This cover goes over the satellite antenna on top of a mower. Signals at 1.2 and 1.6 GHz must pass; rain and a hose must not. Datum: dome axis, z = 0 on the upper face of the antenna's steel ground plane.

- Antenna: 50 x 50, up to z = 12.
- Ground plane: 134 across.
- Carrier flange: radius 73, from z = -3.8 to -0.8.
- An upstand of radius 70.5, up to z = 5.2, carries an O-ring 141 x 3.5 at z = 1. It wants 20 to 25% squeeze.
- Four 3.5 x 13 screws come up through flange and plane on radius 60, at 45° to the axes. A nylon sealing washer, 0.8 thick, under each head keeps water out of the screw's hole.
- Room: 170 across, up to z = 45.
- It is the highest point of the mower and brushes under branches.
- 60,000 a year; full sun for years.

Metal or carbon-filled plastic would block the antenna, so the dome is unfilled ASA, which also lasts in sun. Its 2.5 mm wall is thin against a wavelength of about 190 mm at 1.6 GHz.

The outside is 152 mm across. That puts the inner wall at a radius of 73.2 mm beside the O-ring and squeezes the cord by about 22%. The rim hangs 3 mm below the flange, so water drips off outside the joint.

Inside the rim, a bevel 2.5 mm high leads the O-ring in and opens the rim to a radius of 74.2 mm. A plain rim has a sharp inner edge with a radius of 73.5 mm, while the ring reaches 74 mm before it is squeezed, so the edge can cut the ring as the dome goes on. The bevel ends below the flange, so it takes nothing from the squeeze.

The top is a shallow arch, 29.7 mm above the ground plane, with a rounded edge that slides under branches and sheds water. At least 12 mm stays free above the antenna.

Four bosses hang from the roof to the ground plane. The screws come from below, so the outside has no holes. The mould parts at the rim and is gated under it, where no mark shows.

The model, in CadQuery:

```python
"""Dome. Here z counts from the lawn: the upper face of the antenna's ground plane, the brief's z = 0, lies at z = 253.3."""

from math import atan2, cos, radians, sin, tan
import cadquery as cq


def ring(radius, count, start=0):
    turns = [radians(start + 360 * k / count) for k in range(count)]
    return [(radius * cos(a), radius * sin(a)) for a in turns]


MID = 3.5
PILOT = {MID: 2.8}
BOSS = {MID: 7.5}
DOME_D = 152
DOME_Z = 246.5
DOME_EAVE = 270.5
DOME_TOP = 283
DOME_WALL = 2.5
RIM_BEVEL = (148.4, 18)  # its diameter at the rim's edge, and its angle to the axis
PEDESTAL_TOP = 252.5
DOME_SCREWS = ring(60, 4, 45)
PLANE_T = 0.8


def turned(points):
    """A profile (r, z) revolved about z."""
    return cq.Workplane("XZ").polyline(points).close().revolve(360, (0, 0, 0), (0, 1, 0))


def post(d, z0, z1, draft=0.6):
    """A round post, d across at z1, that thickens toward z0 by the draft."""
    foot = d / 2 + abs(z1 - z0) * tan(radians(draft))
    return turned([(0, z0), (foot, z0), (d / 2, z1), (0, z1)])


def bore(d, z0, z1, lead=0.0, draft=0.0):
    """A hole from its mouth at z0 up to z1, with a lead-in; it narrows inward by the draft."""
    mouth = [(0, z0), (d / 2 + lead, z0), (d / 2, z0 + lead)] if lead else [(0, z0), (d / 2, z0)]
    return turned(mouth + [(d / 2 - (z1 - z0) * tan(radians(draft)), z1), (0, z1)])


def dome_body(inset=0.0):
    r, eave, top = DOME_D / 2 - inset, DOME_EAVE - inset * 0.75, DOME_TOP - inset
    bottom = DOME_Z - (1 if inset else 0)
    # the roof's arc is level at the axis
    width, rise = r - 0.8, top - eave
    radius = (width**2 + rise**2) / (2 * rise)
    half = atan2(rise, width)
    middle = (radius * sin(half), top - radius * (1 - cos(half)))
    return (
        cq.Workplane("XZ")
        .moveTo(0, top)
        .lineTo(0, bottom)
        .lineTo(r, bottom)
        .lineTo(width, eave)
        .threePointArc(middle, (0, top))
        .close()
        .revolve(360, (0, 0, 0), (0, 1, 0))
        .faces("%CONE")
        .edges(">Z")
        .fillet(3.2 - inset)
    )


seat = PEDESTAL_TOP + PLANE_T
dome = dome_body().cut(dome_body(DOME_WALL))
# a bevel inside the rim leads the O-ring in; it runs out into the wall 2.5 up, below the flange
dome = dome.cut(bore(RIM_BEVEL[0], DOME_Z, DOME_Z + 3, draft=RIM_BEVEL[1]))

boss = post(BOSS[MID], DOME_TOP, seat)
pilot = bore(PILOT[MID] + 0.1, seat, seat + 18.5, 0.4, 0.6)
boss_limit = dome_body(DOME_WALL / 2)
for x, y in DOME_SCREWS:
    dome = dome.union(boss.translate((x, y, 0)).intersect(boss_limit))
for x, y in DOME_SCREWS:
    dome = dome.cut(pilot.translate((x, y, 0)))

result = dome
```
